A seam welding machine of about 1500 kg stands on two parallel legs of 140 mm square steel tube with 6 mm walls, and this part ties them together under each end wall of its column. The legs' facing sides are 270 mm apart; measured from the floor, their undersides are at 15 mm and their tops at 155 mm, where the column's floor plate must lie flat across legs and ties. On an uneven floor one leg may lose its support, and about 3.75 kN then has to cross to the other; the shop is dusty but dry, and 120 ties are needed a year.

The tie has to fill a 270 mm gap, finish level with the legs and carry 3.75 kN across. I use the legs' own section, 140 x 140 x 6 mm S235 tube, sawn square to 270 mm and welded in. It comes from the same bars as the legs, and its top and bottom line up with theirs without packing.

Strength does not decide the section. Taking the full load as a cantilever across the gap gives 3,750 × 270 = 1.0 kN m, or about 8 MPa in the tube. What the depth does give is a weld over the full height of the leg's side, which resists one leg twisting against the other. The legs' corners are rounded to 9 mm, so at each end the tie's top and bottom walls stand 0.5 to 9 mm clear of the leg. Both grooves are filled with weld, and the upper one is ground flush for the floor plate. A shallow flat bar would tie the legs but leave them free to twist. There are no machined faces, so each piece needs two saw cuts and one drilled hole. The hole is an 8 mm vent through the bottom wall at mid-length: the legs' sides close both ends of the tube, and without a vent the air trapped in it would heat up and blow out through the last of the weld, towards the welder.

The part in build123d (millimetres):

```python
"""Cross tube, drawn upright about its own middle.

z runs along the tube, which lies level across the machine with its axis 85 mm above the floor; y points up.
"""

from functools import cache
from build123d import *

LEG = 140
LEG_WALL = 6
LEG_Y = 205
VENT = 8  # lets the air out, as the legs close both ends


def corner(wall):
    """Outside corner radius of EN 10210 hollow sections."""
    return 1.5 * wall


def hollow_section(w, h, wall):
    with BuildSketch() as sketch:
        RectangleRounded(w, h, corner(wall))
        RectangleRounded(w - 2 * wall, h - 2 * wall, corner(wall) - wall, mode=Mode.SUBTRACT)
    return sketch.sketch


@cache
def make_cross_tube():
    with BuildPart() as tube:
        extrude(hollow_section(LEG, LEG, LEG_WALL), LEG_Y - LEG / 2, both=True)
        with Locations(Location((0, -LEG / 2, 0), (90, 0, 0))):  # through the bottom wall only
            Cylinder(VENT / 2, 3 * LEG_WALL, mode=Mode.SUBTRACT)
    return tube.part


result = make_cross_tube()
```
